A levelling foot has an iron ramp standing on a steel floor plate, and the ramp needs a stop in front that is also screwed to it. Measured from the floor and the foot's centre line, the floor plate is 218 mm wide and 15 mm thick, and its front edge is flush with the ramp's front face, which is 150 mm wide, reaches from 15 to 48 mm high and has M6 threads at x = ±55, 22 mm up. Under 12 kN the greased 15° slope can push the ramp forward with 4.8 kN while the foot is raised; a socket about 25 mm across must reach a bolt on the centre line that comes down to 60 mm above the floor, and 150 stops are needed a year.

The stop is a strip, 218 x 30 mm and 10 mm thick, that stands on edge against the floor plate and the ramp. It is S235, because it is welded to the steel floor plate, and laser cut, because it is flat. Only the bevel for the weld is milled afterwards.

Its upper half covers the lowest 15 mm of the ramp's face. The ramp fills the corner above the floor plate, so no weld fits there in front of it, and the strip has to be held along its bottom edge. If it had to take the whole 4.8 kN, the force would act about 22.5 mm above that edge: 4,800 x 22.5 = 108 N m. Over the 150 x 10 mm in front of the ramp that makes 43 MPa, against a yield strength of 235 MPa.

The floor plate lies flat on the floor, so no bead may stand out below it, and a square edge would leave no room for that weld. The strip's lower back edge therefore has a 6 mm bevel at 45°. Filled and ground flush with the underside, the weld sees 120 MPa over 150 x 6 mm. A short fillet in the corner on each side of the ramp, where 34 mm is free, keeps the seam from opening.

The height suits both the screws and the socket. An M6 cap head is 10 mm across, so at 22 mm up it ends 3 mm below the strip's top edge. Above that edge, 17 mm stays free under the socket when the bolt is at its lowest.

Two 6.6 mm holes take the screws, with enough play to line up after welding.

CAD program (FreeCAD, mm):

```python
"""Shoe lip, lying flat: y is the height above the floor, and the face at z = 0 goes against the floor plate and the ramp."""

import FreeCAD as App
import Part
from FreeCAD import Vector

CLEAR = {4: 4.5, 5: 5.5, 6: 6.6, 8: 9, 10: 11, 12: 13.5, 16: 18}
SHOE_W = 218
LIP_T = 10
LIP_H = 30
LIP_BEVEL = 6  # at 45 degrees, for the weld to the floor plate, which is ground flush with the underside
LIP_SCREW_X, LIP_SCREW_Z = 55, 22
SIDES = (-1, 1)
LIP_SCREWS = [(i * LIP_SCREW_X, LIP_SCREW_Z) for i in SIDES]

lip = Part.makeBox(SHOE_W, LIP_H, LIP_T, Vector(-SHOE_W / 2, 0, 0))
lower_back = [e for e in lip.Edges if e.BoundBox.YMax < 1 and e.BoundBox.ZMax < 1]
lip = lip.makeChamfer(LIP_BEVEL, lower_back)
for x, y in LIP_SCREWS:
    lip = lip.cut(Part.makeCylinder(CLEAR[6] / 2, LIP_T + 2, Vector(x, y, -1)))

result = lip
Part.show(result)
```
